- One sheet of the 38 mm long stator pack in a 10-pole servo motor, running at 3000 rpm (250 Hz).
- Datum: motor axis.
- Housing: aluminium bore 74.00 mm, +0.02/−0.01. The pack is shrunk in and must stay tight when the bore outgrows it by 0.076 mm.
- Key: a 2 mm pin comes in along +y, its end 35.5 mm from the axis.
- Rotor: 42.9 mm across, turning inside with about 0.5 mm of air.
- Windings: twelve coils, one per tooth, each side about 28 mm² in section, over 0.25 mm liners. The winding needle needs a 2 mm lane between coils.
- Load: 7.17 N m peak reaction torque.
- The sheets must hold together as a pack before winding.
- Quantity: 1,520,000 a year.

At 1.5 million sheets a year, a progressive die is the clear process. The steel is 0.5 mm M400-50A. Sheet of 0.35 mm would lose less at 250 Hz, but needs 109 strokes for each 38 mm pack instead of 76.

The bore is 44 mm, which leaves 0.55 mm of air. Teeth are 6.2 mm wide. Each sends its flux both ways round the yoke, so the yoke needs half of that; it is 3.1 mm at its thinnest, behind the slot's middle. The slot mouth is 2.6 mm, wide enough for the needle's lane.

The outside is 74.1 mm, +0.09/0. Against the housing that is 0.08 to 0.20 mm of interference, so even the loosest pair keeps a trace of grip when hot. A notch 2.1 mm wide takes the pin. It lies behind a tooth, where the yoke is deepest. Six half-sheared pegs, 1.5 mm across, press each sheet into the next.

The part in FreeCAD (millimetres):

```python
"""Stator lamination."""

import math
import FreeCAD as App
import Part
from FreeCAD import Vector

BODY = 79
SHEET_T = 0.5
LOCK_D = 1.5
LOCK_FIT = 0.02
LOCK_H = 0.25
STATOR_LOCKS = (35.2, 6)
SLOTS, STATOR_D, STATOR_BORE = 12, 74.1, 44
TOOTH_W, SHOE_TOP, SHOE_TIP, SLOT_MOUTH, YOKE = 6.2, 23.2, 22.8, 2.6, 32.8
STATOR_PIN = (2, 4)
NOTCH_PLAY = 0.1
ORIGIN, BACK = Vector(0, 0, 0), Vector(0, 0, 1)


def polar(r, angle):
    return r * math.cos(math.radians(angle)), r * math.sin(math.radians(angle))


def posts(places, d, length):
    """Round posts or holes, d across at their start."""
    return [Part.makeCylinder(d / 2, length, p, BACK) for p in places]


def at_z(points, z):
    return [Vector(x, y, z) for x, y in points]


def slot_points():
    """A stator slot, drawn about +y and turned by half a pitch or more when it is cut, as a tooth lies along +y: up one tooth's flank, across the floor and down the other."""
    half = 180 / SLOTS
    side = [(-TOOTH_W / 2, SHOE_TOP), (-TOOTH_W / 2, YOKE)]  # on the tooth to its right
    turned = [App.Rotation(BACK, -half).multVec(p) for p in at_z(side, 0)]
    right = [(p.x, p.y) for p in turned]
    return [*right, (0, YOKE / math.cos(math.radians(half))), *[(-x, y) for x, y in right[::-1]]]


def slot_outline():
    mouth = [(SLOT_MOUTH / 2, STATOR_BORE / 2 - 1), (SLOT_MOUTH / 2, SHOE_TIP)]
    return [*mouth, *slot_points(), *[(-x, y) for x, y in mouth[::-1]]]


def lock_places(r, count):
    return [polar(r, k * 360 / count) for k in range(count)]


def interlocks(sheet, r, count):
    """Half-sheared: a pit in front, a peg behind."""
    pegs = posts(at_z(lock_places(r, count), SHEET_T), LOCK_D + LOCK_FIT, LOCK_H)
    pits = posts(at_z(lock_places(r, count), 0), LOCK_D, LOCK_H)
    return sheet.multiFuse(pegs).cut(pits)


NOTCH_W, NOTCH_FLOOR = STATOR_PIN[0] + NOTCH_PLAY, BODY / 2 - STATOR_PIN[1] - NOTCH_PLAY

# The seams of the round faces lie in the notch and in a slot
disc = Part.makeCylinder(STATOR_D / 2, SHEET_T).rotated(ORIGIN, BACK, 90)
bore = Part.makeCylinder(STATOR_BORE / 2, SHEET_T).rotated(ORIGIN, BACK, 180 / SLOTS)

outline = at_z(slot_outline(), 0)
slot = Part.Face(Part.makePolygon(outline + outline[:1])).extrude(Vector(0, 0, SHEET_T))
slots = [slot.rotated(ORIGIN, BACK, (k + 0.5) * 360 / SLOTS) for k in range(SLOTS)]

notch = Part.makeBox(NOTCH_W, STATOR_PIN[1], SHEET_T, Vector(-NOTCH_W / 2, NOTCH_FLOOR, 0))

lamination = disc.cut(bore).cut(slots).cut(notch)
lamination = interlocks(lamination, *STATOR_LOCKS).removeSplitter()

result = lamination
Part.show(result)
```
